Each of the twelve stator slots needs insulation between its coils and the steel. The motor runs from a 400 V class drive, which asks for 4 mm of creepage from wire to iron.

Slot shape, measured from the shaft axis along a tooth's centre line: the tooth's flank is 7.5 to the side, from 54.3 out to a flat root at 69. Inward, the underside of the shoe slopes at 35 degrees to a tip 11.3 to the side. The other half mirrors this about a line 15 degrees away. Corners have 0.6 radius.

The stack is 55 long. Moulded rings on both ends leave 4.2 past the steel before they block the way. The drive keeps the winding below 130 C, and it is varnished after winding. 36,000 a year.

Copper space is precious, so I use film: PET, 0.3 thick, cut on a steel-rule die and creased hot over a form of the slot. It suits the 130 C limit but leaves nothing above it.

One piece lines the whole slot, from the tip of one shoe along both flanks and the root to the tip of the next. The wire therefore meets no bare edge, and only the mouth stays open for winding. The creases follow the slot's 0.6 corners.

The liner is 63 long, so it stands out 4 at each end. Creepage is 4 plus the film's 0.3, or 4.3, against the 4 asked. The end rings stop it after 0.2, so it can't wander and uncover one end: slid that far, it still has 3.8 plus 0.3, or 4.1, there. It springs open against the steel and stays put until the varnish bonds it.

CAD program (CadQuery, mm):

```python
"""Slot liner. It springs open in its slot, and the end rings' guides stop it at both ends."""

from math import cos, radians, sin, tan
import cadquery as cq

TEETH = 12
SHEET = 0.5
SHEETS = 110
STACK = SHEETS * SHEET
TOOTH_W, YOKE_Y, SHOE_Y, SHOE_W, SHOE_SLOPE = 15, 69, 54.3, 22.6, 35
LINER_T, LINER_PROUD = 0.3, 4  # the liners stand out past the stack: 4.3 of creepage from coil to iron, or 4.1 at one end if a liner slides, where IEC 60664-1 asks 4 at 400 V
LINER_L = STACK + 2 * LINER_PROUD


def polar(r, angle):
    return r * cos(radians(angle)), r * sin(radians(angle))


def turned_by(point, angle):
    x, y = point[:2]
    return (x * cos(radians(angle)) - y * sin(radians(angle)), x * sin(radians(angle)) + y * cos(radians(angle)), *point[2:])


def lean(height, angle):
    return height * tan(radians(angle))


def outline(corners):
    """A sketch through corners (x, y) or (x, y, radius)."""
    points = [c[:2] for c in corners]
    sketch = cq.Sketch().polygon([*points, points[0]])
    for x, y, radius in (c for c in corners if len(c) == 3):
        sketch = sketch.reset().vertices(cq.selectors.NearestToPointSelector((x, y, 0))).fillet(radius)
    return sketch.reset()


TOOTH_PITCH = 360 / TEETH
SHOE_TIP = (SHOE_W / 2, SHOE_Y - lean((SHOE_W - TOOTH_W) / 2, SHOE_SLOPE))


def liner_corners():
    """Round the whole slot from the tip of one shoe to the tip of the next, and back on the coils' side."""
    x, t = TOOTH_W / 2, LINER_T
    lift = polar(t, 90 - SHOE_SLOPE)
    half = [(lean(YOKE_Y, TOOTH_PITCH / 2), YOKE_Y, 2 * t), (x, YOKE_Y, 2 * t), (x, SHOE_Y, 2 * t), SHOE_TIP, (SHOE_TIP[0] + lift[0], SHOE_TIP[1] + lift[1]),
            (x + t, SHOE_Y + lean(t, (90 - SHOE_SLOPE) / 2), t), (x + t, YOKE_Y - t, t), (lean(YOKE_Y - t, TOOTH_PITCH / 2), YOKE_Y - t, t)]
    return half + [turned_by((-c[0], *c[1:]), -TOOTH_PITCH) for c in half[-2:0:-1]]


liner = cq.Workplane("XY").placeSketch(outline(liner_corners())).extrude(LINER_L / 2, both=True)

result = liner
```
